- Sits at the end of a crank's eccentric and stops a roller cage from walking off it.
- Shaft: 20.016 mm journal. The washer is clamped between the eccentric's end face and a bearing cone, which stand 1 mm apart.
- Roller cage: 35 mm inside, 40 mm outside, centred 1.3 mm off the shaft's axis.
- A disc with a 42 mm bore runs round the rollers on the same offset centre. Its face ends just short of the washer, which must not rub on it.
- The cage rubs lightly on the washer, in grease, at up to 350 rpm.
- 48,000 a year.

The outside diameter is the real choice. At 37 mm the washer reaches radius 18.5. The disc's bore comes no closer than 21 - 1.3 = 19.7 mm, so 1.2 mm stays free.

On the side away from the throw, the washer overlaps the cage by 2.3 mm. Right at the throw it falls 0.3 mm short of the cage's inner edge, but it guides the cage over some 280° of the circle, which is enough to keep it straight.

The 20.4 mm bore drops over the journal with 0.19 mm a side. The washer needn't centre more closely, since the cone clamps it.

It has to be flat, hard and cheap, so it is blanked and pierced in one stroke from hard spring steel strip, 1 mm thick. Tumbling takes off the burr that would otherwise score the cage.

CAD program (FreeCAD, mm):

```python
"""Crank washer."""

import FreeCAD as App
import Part
from FreeCAD import Vector

WASHER_D, WASHER_BORE, WASHER_T = 37, 20.4, 1

# Guides the eccentric's roller cage endwise
washer = Part.makeCylinder(WASHER_D / 2, WASHER_T)
washer = washer.cut(Part.makeCylinder(WASHER_BORE / 2, WASHER_T + 2, Vector(0, 0, -1)))

result = washer
Part.show(result)
```
